The upper half of a tabletop forearm rest. In mm: x from nose to elbow, z from the table. 100 a year.

- It closes a base whose edge lies at z 6, x 4 to 321, 126 wide. The base has a 1.2 high lip, inset 2.5 (4.6 behind x 100).
- Six 2.9 tapping screws come from below, at z 9: (40, ±42), (150, ±46), (262, ±29).
- A hand mount sits at z 61, x 28 to 129, y ±34, its corners rounded to 27 at the nose end and 6 at the rear, with M3 screws at (61, ±22) and (120, ±25). It brings 25 N.
- Behind it a forearm leans with 50 N.
- Openings: nose, 13 wide, z 7 to 19; side panel, 70 x 20 x 1 with corners of radius 8, centred at (84, 56.5, 27), leaning 12 degrees and turned 2 toward the nose, with connectors of 8 (x 92, 109) and 5 (x 56, 67, 78); rear socket, M14 with a 17 hexagon shoulder, at (315, 0, 19).
- It guides a 6 mm cable past (262, 45, 32).
- It is wiped with disinfectant.

At 100 a year a mould for a hollow body this size would not pay, so I sinter it in PA12 and paint it, which closes the surface for wiping.

The skin is 2 mm thick at the nose. Further back it is 4.1 mm, and 2.5 mm where a recessed band runs round the upper rear. A ramp falls at 25 degrees from the mount's seat into a trough, which slopes gently on to the elbow and carries the forearm.

Bosses of 10 mm under the seat take heat-set M3 inserts, since the mount's screws may be undone. The six base screws cut into 7 mm posts, each tied to the wall by a web.

The rear socket's shoulder drops into a hexagon pocket, so it cannot turn and twist its wires while its nut is tightened. Behind the side panel a 2.5 mm wall remains to clamp the connectors. An open clip for the cable is printed on. Stiffness under the 50 N is to be tested.

The model, in FreeCAD:

```python
"""Rest shell."""

import math
import FreeCAD as App
import Part
from FreeCAD import Vector

SOCKET_HOLE = 14.2
SOCKET_WALL = 3
SOCKET_DEPTH = 5.5
SOCKET_L = 6.5
SOCKET_FLATS = 17
SOCKET_PLAY = 0.3
SEAM_Z = 6
REST_WALL = 2.5
NOSE_WALL = 2
BAND_DEPTH = 1.6
WALL_STEP = REST_WALL + BAND_DEPTH - NOSE_WALL
REST_STATIONS = (  # the seam's x and y, then the ridge's x, y and z
    (4, 0, 30, 0, 65), (6, 19, 32, 13, 65), (15, 38, 38, 24, 65), (32, 53, 50, 31, 65), (56, 61, 67, 34, 65), (88, 63, 92, 34, 65),
    (124, 63, 125, 34, 65), (164, 59, 165, 32, 66), (208, 53, 209, 29, 62), (256, 45, 251, 26, 55), (290, 36, 278, 22, 49),
    (312, 23, 293, 15, 44), (321, 0, 299, 0, 42))
FLANK = ((0, 0), (0.06, 0.25), (0.19, 0.52), (0.42, 0.77), (0.72, 0.94), (1, 1))  # share of the way in and up, from seam to ridge
HOLLOW = ((6, 0.87), (11, 0.47), (15, 0))  # mm inside the ridge, share of its height over the trough's floor
TROUGH_AT, TROUGH_FALL, REST_RINGS = (160, 46), 4.5, 24
BAND = ((132, 70, 0), (150, 24, 7), (330, 11, 0), (330, 70, 0))
DECK_Z = 61
INSERT_X = (28, 129)
INSERT_HALF = 34
RAMP_AT, RAMP_FALL, RAMP_R, RAMP_HALF = (130, 0, 60), 25, 60, 29
INSERT_SCREWS = ((61, -22), (61, 22), (120, -25), (120, 25))
CASE_SCREWS = tuple((x, side * y) for x, y in ((40, 42), (150, 46), (262, 29)) for side in (-1, 1))
POST_Z = 9
POST_D = 7
POST_WEB = 2
DECK_BOSS_D = 10
PILOT = 2.3
PORT_W = 13
PORT_Z = (7, 19)
PANEL_AT = (84, 56.5, 27)
PANEL_LEAN = 12
PANEL_YAW = 2
PANEL_SIZE = (70, 20)
PANEL_HOLES = {"flexor": (28, 5), "extensor": (17, 5), "reference": (6, 5), "supply": (-8, 8), "stop": (-25, 8)}
TAIL_AT, BRACE_CABLE_D = (315, 0, 19), 6
CLIP_AT, CLIP_YAW, CLIP_L = (262, 45, 32), -10, 8
X, Y, Z = Vector(1, 0, 0), Vector(0, 1, 0), Vector(0, 0, 1)


def outline(*corners):
    """A polygon of corners (x, y, radius)."""
    points = [Vector(x, y, 0) for x, y, _ in corners]
    turns = []
    for k, corner in enumerate(points):
        radius = corners[k][2]
        if not radius:
            turns.append([corner])
            continue
        back = (points[k - 1] - corner).normalize()
        ahead = (points[(k + 1) % len(points)] - corner).normalize()
        half = back.getAngle(ahead) / 2
        reach = radius / math.tan(half)
        middle = corner + (back + ahead).normalize() * (radius / math.sin(half) - radius)
        turns.append([corner + back * reach, middle, corner + ahead * reach])
    edges = []
    for k, turn in enumerate(turns):
        edges.append(Part.LineSegment(turns[k - 1][-1], turn[0]).toShape())
        if len(turn) == 3:
            edges.append(Part.Arc(*turn).toShape())
    return Part.Face(Part.Wire(edges))


def span(xs, ys, radius=0):
    """A rectangle from its two ranges."""
    return outline((xs[0], ys[0], radius), (xs[1], ys[0], radius), (xs[1], ys[1], radius), (xs[0], ys[1], radius))


def prism(face, z, height):
    """A face of the XY plane, raised to z and extruded upwards."""
    return face.translated(Vector(0, 0, z)).extrude(Vector(0, 0, height))


RAMP = App.Placement(Vector(*RAMP_AT), App.Rotation(Y, RAMP_FALL))
PANEL = App.Placement(Vector(*PANEL_AT), App.Rotation(Z, 180 + PANEL_YAW) * App.Rotation(X, 90 - PANEL_LEAN))
TAIL = App.Placement(Vector(*TAIL_AT), App.Rotation(Vector(1, 1, 1), 120))  # x along Y, y along Z, z along X
CABLE_CLIP = App.Placement(Vector(*CLIP_AT), App.Rotation(Z, CLIP_YAW) * App.Rotation(Y, 90))


def socket_pocket():
    radius = (SOCKET_FLATS + SOCKET_PLAY) / 2 / math.cos(math.radians(30))
    corners = [Vector(radius * math.cos(math.radians(60 * k)), radius * math.sin(math.radians(60 * k)), 0) for k in range(6)]
    return Part.Face(Part.makePolygon(corners + corners[:1]))


def trough_z(x):
    return TROUGH_AT[1] - (x - TROUGH_AT[0]) * math.tan(math.radians(TROUGH_FALL))


def ring(half):
    """A closed curve through the points of one side, from nose to tail, and their mirror images."""
    points = [Vector(*point) for point in half] + [Vector(x, -y, z) for x, y, z in half[-2:0:-1]]
    seam = [station[:2] for station in REST_STATIONS]
    steps = [math.dist(a, b) for a, b in zip(seam, seam[1:])]
    steps += steps[::-1]
    curve = Part.BSplineCurve()
    curve.interpolate(Points=points, PeriodicFlag=True, Parameters=[float(sum(steps[:k])) for k in range(len(steps) + 1)])
    return Part.Wire([curve.toShape()])


def meridian(station, inset, sunk):
    """Evenly spaced points from the seam over the ridge to the trough's floor, so far inside the skin."""
    x0, y0, x1, y1, top = station
    run = math.dist((x0, y0), (x1, y1))
    ux, uy = (x1 - x0) / run, (y1 - y0) / run
    floor = trough_z(x1 + HOLLOW[-1][0] * ux)
    skin = Part.BSplineCurve()
    skin.interpolate([Vector(way * run, SEAM_Z + rise * (top - SEAM_Z), 0) for way, rise in FLANK]
                     + [Vector(run + way, floor + rise * (top - floor), 0) for way, rise in HOLLOW])
    length = skin.length()
    shares = [k / REST_RINGS for k in range(REST_RINGS + 1)]
    points = []
    for share in shares:
        point, tangent = skin.getD1(skin.parameterAtDistance(length * share, skin.FirstParameter))
        tangent.normalize()
        points.append(point + tangent.cross(Vector(0, 0, inset)))
    low, high = SEAM_Z - points[0].y, trough_z(x0 + points[-1].x * ux) - sunk - points[-1].y
    return [(x0 + p.x * ux, y0 + p.x * uy, p.y + low * (1 - share) ** 8 + high * share ** 8) for p, share in zip(points, shares)]


def rest_form(front=0, rear=0):
    """The rest's body, so far inside the skin at its front and its rear."""
    meridians = [meridian(station, rear if station[0] > 100 else front, rear) for station in REST_STATIONS]
    return Part.makeLoft([ring(list(points)) for points in zip(*meridians)], True, False, False, 8)


def insert_outline(grown=0):
    front, rear, half = INSERT_X[0] - grown, INSERT_X[1] + grown, INSERT_HALF + grown
    return outline((front, -half, 27 + grown), (rear, -half, 6 + grown), (rear, half, 6 + grown), (front, half, 27 + grown))


def deck(wall=0):
    """The seat of the hand mount, and the hollow ramp that falls from it into the trough."""
    seat = prism(insert_outline(0.3), DECK_Z - wall - 30, 30)
    ramp = prism(span((INSERT_X[1] - 10, 172), (-RAMP_HALF, RAMP_HALF)), DECK_Z - wall - 30, 30)
    hollow = Part.makeCylinder(RAMP_R + wall, 80 + wall, RAMP.multVec(Vector(-1.5 - wall, 0, RAMP_R)), RAMP.Rotation.multVec(X))
    return seat.fuse(ramp).removeSplitter().cut(hollow)


def band_recess():
    face = outline(*BAND).rotated(Vector(0, 0, 0), X, 90)
    cutter = face.translated(Vector(0, -80, 0)).extrude(Vector(0, 160, 0))
    return cutter.cut(rest_form(BAND_DEPTH, BAND_DEPTH))


def rest_room():
    room = rest_form(NOSE_WALL, NOSE_WALL + WALL_STEP)
    room = room.fuse(deck(REST_WALL)).removeSplitter()
    room = room.cut(prism(insert_outline(10), DECK_Z - REST_WALL, 10))
    for x, y in INSERT_SCREWS:
        room = room.cut(Part.makeCylinder(DECK_BOSS_D / 2, 60, Vector(x, y, DECK_Z - 8)))
    for x, y in CASE_SCREWS:
        # a web ties each post to the wall
        room = room.cut(Part.makeBox(POST_WEB, abs(y), 60, Vector(x - POST_WEB / 2, min(y, 2 * y), POST_Z)))
        room = room.cut(Part.makeCylinder(POST_D / 2, 60, Vector(x, y, POST_Z)))
    length, width = PANEL_SIZE[0] + 5, PANEL_SIZE[1] + 5
    panel = prism(span((-length / 2, length / 2), (-width / 2, width / 2), 10), -REST_WALL, 15)
    room = room.cut(panel.transformed(PANEL.toMatrix()))
    return room.cut(Part.makeCylinder(11.5, 15, TAIL.multVec(Vector(0, 0, -SOCKET_DEPTH)), X))


def cable_clip():
    """Keeps the 6 mm cable off the forearm."""
    low = -CLIP_L / 2
    clip = Part.makeCylinder(BRACE_CABLE_D / 2 + 1.5, CLIP_L, Vector(0, 0, low))
    clip = clip.fuse(Part.makeBox(5, 10, CLIP_L, Vector(-2.5, -10, low))).removeSplitter()
    clip = clip.cut(Part.makeCylinder(BRACE_CABLE_D / 2, CLIP_L, Vector(0, 0, low)))
    clip = clip.cut(Part.makeBox(4.6, 6, CLIP_L, Vector(-2.3, 0, low)))
    return clip.transformed(CABLE_CLIP.toMatrix())


part = rest_form().cut(band_recess())
part = part.fuse(deck()).removeSplitter()

part = part.fuse(Part.makeCylinder(10, SOCKET_DEPTH, TAIL.multVec(Vector(0, 0, -SOCKET_DEPTH)), X)).removeSplitter()
part = part.cut(Part.makeCylinder(10, 15, TAIL.Base, X))
part = part.cut(Part.makeCylinder(SOCKET_HOLE / 2, 24, TAIL.multVec(Vector(0, 0, -12)), X))
part = part.cut(prism(socket_pocket(), -SOCKET_WALL - SOCKET_L, SOCKET_L).transformed(TAIL.toMatrix()))

part = part.fuse(cable_clip()).removeSplitter()
part = part.cut(rest_room())
part = part.cut(prism(insert_outline(0.3), DECK_Z, 10))
part = part.cut(Part.makeBox(12, PORT_W, PORT_Z[1] - PORT_Z[0], Vector(0, -PORT_W / 2, PORT_Z[0])))

panel_l, panel_w = PANEL_SIZE[0] + 0.6, PANEL_SIZE[1] + 0.6
panel = prism(span((-panel_l / 2, panel_l / 2), (-panel_w / 2, panel_w / 2), 8.3), 0, 15)
part = part.cut(panel.transformed(PANEL.toMatrix()))
for x, d in PANEL_HOLES.values():
    hole = Part.makeCylinder(d / 2 + 0.2, 4 * REST_WALL, Vector(x, 0, -2 * REST_WALL))
    part = part.cut(hole.transformed(PANEL.toMatrix()))

for x, y in CASE_SCREWS:
    part = part.cut(Part.makeCylinder(PILOT / 2, 9, Vector(x, y, POST_Z)))
for x, y in INSERT_SCREWS:
    part = part.cut(Part.makeCylinder(2, 6, Vector(x, y, DECK_Z - 6)))  # M3 heat-set inserts

result = part.removeSplitter()
Part.show(result)
```
